Couple a screwdriver bit to a servo motor's shaft, in line, at up to 3,000 rpm. All heights are below the motor's flange.

The shaft is 14 mm in diameter and 30 long, with a flat 6.5 mm from its axis from 8 mm down to its end. The bit has a 4 mm round shank that butts against the shaft's end; from 44 to 57 mm down it has a flat 1.5 mm from its axis. Rated torque is 0.64 N m, peak 1.9. The motor's pilot stands out 3 mm, and the mount has a 25 mm hole down to 12 mm. Below 90 mm there is no room.

Bits wear, and a fitter changes them with a hex key. The bit must run true, as it enters a close guide, and nothing should stick out that could catch a sleeve. 300 machines a year, one in each.

Running true means one axis for both bores, so I turn the chuck from 303 bar, which cuts freely and needs no plating. It starts 6 mm below the flange, clear of the pilot, and its 22 mm head leaves 1.5 mm all round in the mount's hole.

Four M4 set screws bear on the flats, two on the shaft and two on the bit. All lie on one side, so the key comes from one direction. The diameters follow from 4 mm long screws: walls of 4 mm round the shaft and 4.5 mm round the bit bury them completely.

On the bit's flat the torque acts about 1.3 mm from the middle. At the 1.9 N m peak that is 1.4 kN, or 0.7 kN a screw. The 4 mm bore guides the shank over 28.5 mm. A cone and a short 10 mm neck join the head to the 13 mm nose, and the chuck ends at 59 mm.

The part in FreeCAD (millimetres):

```python
"""Chuck."""

import FreeCAD as App
import Part
from FreeCAD import Vector

LEFT = Vector(-1, 0, 0)
BACK = Vector(0, 1, 0)
SERVO_SHAFT_D, SERVO_SHAFT_L, SERVO_FLAT = 14, 30, 6.5
CHUCK_OUTLINE = [(11, -6), (11, -33), (5, -38), (5, -42), (6.5, -42), (6.5, -59)]  # radius, height
CHUCK_SCREWS = [(-16, SERVO_FLAT), (-25, SERVO_FLAT), (-47, 1.5), (-54, 1.5)]  # height, and the flat that each bears on
BIT_D = 4


def facing(way, at, x):
    """A frame at a point whose z points that way."""
    return App.Placement(at, App.Rotation(x, way.cross(x), way, "ZXY"))


def rod(d, z0, z1):
    """A cylinder along z."""
    return Part.makeCylinder(d / 2, z1 - z0, Vector(0, 0, z0))


def turned(*points):
    """A body of revolution about z through (radius, height) points."""
    corners = [Vector(r, 0, z) for r, z in points]
    half = Part.Face(Part.makePolygon(corners + corners[:1]))
    return half.revolve(Vector(0, 0, 0), Vector(0, 0, 1), 360)


def seat(d, z0, z1, lead=0.5):
    """A fitting bore from its shoulder z0 up to its mouth z1, with a lead-in chamfer."""
    chamfer = Part.makeCone(d / 2, d / 2 + lead, lead, Vector(0, 0, z1 - lead))
    return rod(d, z0, z1).fuse(chamfer)


chuck = turned((0, CHUCK_OUTLINE[0][1]), *CHUCK_OUTLINE, (0, CHUCK_OUTLINE[-1][1]))
chuck = chuck.cut(seat(SERVO_SHAFT_D, -SERVO_SHAFT_L - 0.5, CHUCK_OUTLINE[0][1]))
chuck = chuck.cut(rod(BIT_D, CHUCK_OUTLINE[-1][1], 0))
screws = []
for z, _ in CHUCK_SCREWS:
    screw = rod(4, 0, 12)  # M4
    screw.Placement = facing(LEFT, Vector(0, 0, z), BACK)
    screws.append(screw)
chuck = chuck.cut(screws).removeSplitter()

result = chuck
Part.show(result)
```
